- Two upright tubes carry one end of a robot's trays. This part stands them on a steel deck plate and keeps them from leaning.
- Datum: the midpoint between the tubes' axes, on the plate; x across, y toward the trays, z up.
- Tubes: 20 mm wide, inner faces at x = ±50. M5 bolts cross these faces at y = 0, z = 20 and 58.
- Deck plate: M5 threads at (±28, 6) and (±28, 62).
- Load: a push of 70 N, 830 mm above the deck plate, puts 29 N m on each foot, toward or away from the trays.
- Room: a plastic floor roofs the space at z = 48, except within 20 mm of the tubes' axes.
- Spills may reach it.
- 2,000 a year.

A push makes the tubes lean along y, so the foot needs length that way and height beside the tubes. A channel gives both from one blank: a web on the plate and two cheeks against the tubes, in 4 mm S235, laser-cut, bent and zinc-plated.

The web is 100 mm wide, to fit between the tubes, and runs from y = −11 to 76. Its screw rows lie 56 mm apart, so 29 N m pulls about 29 / (2 × 0.056) = 260 N on each screw. The tube bolts, 38 mm apart, take about 380 N each.

The cheeks follow the room. Beside the tubes they rise to 69 mm, past the upper bolt. From y = 8 they drop to 42 mm, 6 mm under the plastic floor, and slope down to the toe as gussets. All holes are 5.5 mm.

The model, in CadQuery:

```python
"""Frame foot."""

import cadquery as cq

SIDES = (-1, 1)
LINER_TOP = 321
ARM_T = 4
PLATE_T = 5
DECK_PLATE_Z = 265
DECK_PLATE_TOP = DECK_PLATE_Z + PLATE_T
CLEAR = {3: 3.4, 4: 4.5, 5: 5.5, 6: 6.6}
both = lambda *spots: [(s * x, y) for x, y in spots for s in SIDES]
TUBE_X = 60
TUBE_W = 20
FOOT_W, FOOT_BOLT_ZS, FOOT_SCREWS = 2 * TUBE_X - TUBE_W, (290, 328), both((28, 6), (28, 62))


def make_frame_foot():
    """A gusset between two uprights, drawn about their axes, with its toe toward +y. The deck plate's top, the brief's z = 0, is z = 270 here."""
    z, ys, top = DECK_PLATE_TOP + 2 * ARM_T, (-11, 76), FOOT_BOLT_ZS[1] + 11
    cheek = [
        (ys[0], DECK_PLATE_TOP),
        (ys[1], DECK_PLATE_TOP),
        (ys[1], z + 14),
        (8, LINER_TOP - 9),
        (8, top),
        (ys[0], top),
    ]
    upper_corners = cq.selectors.BoxSelector((-1, ys[0] - 1, LINER_TOP - 10), (1, 9, top + 1))
    body = (
        cq.Workplane("YZ")
        .polyline(cheek)
        .close()
        .extrude(FOOT_W / 2, both=True)
        .edges("|X")
        .edges(upper_corners)
        .fillet(6)
        .faces(">Y")
        .edges(">Z")
        .fillet(4)
        .edges("|Y and <Z")
        .fillet(2 * ARM_T)
    )
    # the space between the cheeks, with the inner bend radii
    inside = (
        cq.Workplane("XY", origin=(0, (ys[0] + ys[1]) / 2, DECK_PLATE_TOP + ARM_T))
        .box(FOOT_W - 2 * ARM_T, ys[1] - ys[0] + 10, top - DECK_PLATE_TOP, centered=(True, True, False))
        .edges("|Y and <Z")
        .fillet(ARM_T)
    )
    bolts = (
        cq.Workplane("YZ")
        .pushPoints([(0, bolt_z) for bolt_z in FOOT_BOLT_ZS])
        .circle(CLEAR[5] / 2)
        .extrude(60, both=True)
    )
    screws = (
        cq.Workplane("XY", origin=(0, 0, DECK_PLATE_TOP))
        .pushPoints(FOOT_SCREWS)
        .circle(CLEAR[5] / 2)
        .extrude(ARM_T)
    )
    return body.cut(inside).cut(bolts).cut(screws)


result = make_frame_foot()
```
